Four direction keys surround the centre of a toy robot's keypad, and one design must serve all four. 240,000 a year.

Radial distances are from the keypad's centre, heights from the top of the circuit board.

1. Hole in the keypad deck: a triangle pointing outward, base at 12.75 mm and 30.3 mm wide, point at 29.4 mm, all before its corners are rounded to 1.85 mm. Deck underside at 6.6 mm, the head's outside round the keys at 10.8 mm at most.
2. Switch at 18.3 mm on the key's midline, 6 × 6 mm, leads 9 mm across. Plunger tip at 5.0 mm, 1 N, contact after 0.5 mm, end after 1.1 mm.
3. Under the board, ribs run 9 mm to either side of the midline.
4. A press of 110 N over the key's middle, or over one side, must bypass the switch.
5. The centre key's flange ends 11.25 mm from the centre.
6. Blue; the direction must be readable for years, and the key must not lift out.

One moulding, turned by quarters, serves four directions, so it is symmetrical about its midline and its own arrow points outward. The arrow is sunk 0.25 mm into the top, where no print can wear off. Blue ABS carries the colour through.

The body fills the hole with 0.25 mm of gap. A 0.75 mm flange under the deck keeps it in, with 0.3 mm free so that the switch is never held down. A cross-shaped post, 3 mm wide, stands on the plunger.

For hard presses two legs, 2.4 mm thick, stand 9 mm to either side of the post, straight above the ribs. They land after 0.8 mm, past the contact but before the switch's end. Each takes 55 N on 4.5 mm², or 12 MPa; if one takes it all, 24 MPa, which ABS still bears.

The top slopes 3° outward, so a finger feels where the centre is. Walls of 1.2 mm and a 1.6 mm top keep the shell's thickness even. A round post would not: it would meet the top 3.1 mm thick, and the top would sink over it, in the middle of the arrow. So the post is a cross of two ribs, 0.65 mm thick at the plunger. Draft brings them to 0.8 mm where they meet the top, half of its 1.6 mm.

CAD program (CadQuery, mm):

```python
"""Arrow key, drawn about the keypad's centre, where the OK key lies; +x is outward, and the top of the circuit board lies at z = 124.8."""

import math
import cadquery as cq

SIDES = (1, -1)
DRAFT = 0.6
HEAD_Z = 114.6
KEY_TOP = HEAD_Z + 23.7
KEY_DECK_Z = HEAD_Z + 16.8
KEY_LIFT = 0.3  # a key lies on its switch this far under its stop, so that no tolerance holds a switch down
KEY_FLANGE = 0.75
KEY_FLANGE_T = 1
KEY_WALL = 1.2
KEY_TOP_T = 1.6
KEY_POST_D = 3  # across the post, a cross of two ribs
KEY_POST_RIB = 0.65  # at the plunger; draft brings it to 0.8 under the top, which would sink over a thicker one
KEY_EDGE = 0.9
SYMBOL_DEPTH = 0.25
ARROW_BASE, ARROW_TIP, ARROW_HALF, ARROW_CORNER, ARROW_SLOPE, ARROW_SWITCH = 13, 29, 14.6, 1.6, 3, 18.3
TACT_H = 5
KEY_TRAVEL, KEY_LEG_D, KEY_LEG_SPAN = 0.8, 2.4, 9  # then a key's legs, to either side of its switch, land on the board over the head's ribs
KEY_FOOT_Z, KEY_POST_OUT = KEY_DECK_Z - KEY_LIFT - KEY_FLANGE_T, 0.3
KEY_POST_Z = KEY_FOOT_Z - KEY_POST_OUT
KEY_LEG_Z = KEY_POST_Z - TACT_H + KEY_TRAVEL


def tan(degrees):
    return math.tan(math.radians(degrees))


def peg(at, d, length):
    """A round post, d across at its start, that widens upward with the draft."""
    return cq.Workplane(obj=cq.Solid.makeCone(d / 2, d / 2 + length * tan(DRAFT), length, cq.Vector(*at), cq.Vector(0, 0, 1)))


def arrow_outline(amount=0):
    """An arrow key that points to +x, at the key's foot, moved outward by an amount."""
    # the triangle through the centres of the corner arcs
    run = ARROW_TIP - ARROW_BASE
    base = ARROW_BASE + ARROW_CORNER
    tip = ARROW_TIP - ARROW_CORNER * math.hypot(run, ARROW_HALF) / ARROW_HALF
    half = (tip - base) * ARROW_HALF / run
    return (
        cq.Workplane("XY", origin=(0, 0, KEY_FOOT_Z))
        .polyline([(base, -half), (tip, 0), (base, half)])
        .close()
        .offset2D(ARROW_CORNER + amount, "arc")
    )


def key(crown):
    """A hollow key with a flange, a cross-shaped post and two legs across it; its top falls away from the OK key's axis."""
    height = KEY_TOP - KEY_FOOT_Z + 2
    above = cq.Workplane(crown).rect(80, 80).extrude(20)
    above_hollow = cq.Workplane(crown).workplane(offset=-KEY_TOP_T).rect(80, 80).extrude(20)

    hollow = arrow_outline(-KEY_WALL).extrude(height, taper=1).cut(above_hollow)
    cap = arrow_outline().extrude(height, taper=1).cut(above)
    cap = cap.faces(">Z").edges().fillet(KEY_EDGE)
    cap = cap.union(arrow_outline(KEY_FLANGE).extrude(KEY_FLANGE_T))

    for s in SIDES:
        leg = (ARROW_SWITCH, s * KEY_LEG_SPAN, KEY_LEG_Z)
        cap = cap.union(peg(leg, KEY_LEG_D, KEY_FOOT_Z - KEY_LEG_Z))
        hollow = hollow.cut(peg(leg, KEY_LEG_D, 2 * height))
    cap = cap.cut(hollow)

    # the post's ribs, drawn at their wide end inside the top
    length = crown.origin.z - KEY_POST_Z - 1
    widening = 2 * length * tan(DRAFT)
    for width, depth in ((KEY_POST_D, KEY_POST_RIB), (KEY_POST_RIB, KEY_POST_D)):
        rib = (
            cq.Workplane("XY", origin=(ARROW_SWITCH, 0, KEY_POST_Z + length))
            .rect(width + widening, depth + widening)
            .extrude(-length, taper=DRAFT)
        )
        cap = cap.union(rib)
    return cap


arrow = [(-2.4, -1.3), (0.4, -1.3), (0.4, -3), (4, 0), (0.4, 3), (0.4, 1.3), (-2.4, 1.3)]

crown = cq.Plane(
    origin=(ARROW_SWITCH, 0, KEY_TOP - 0.1 * ARROW_SLOPE),
    xDir=(1, 0, -tan(ARROW_SLOPE)),
    normal=(tan(ARROW_SLOPE), 0, 1),
)

# the symbol is sunk into the top; its x points away from the OK key
symbol = cq.Workplane(crown).polyline(arrow).close().extrude(-SYMBOL_DEPTH)

result = key(crown).cut(symbol)
```
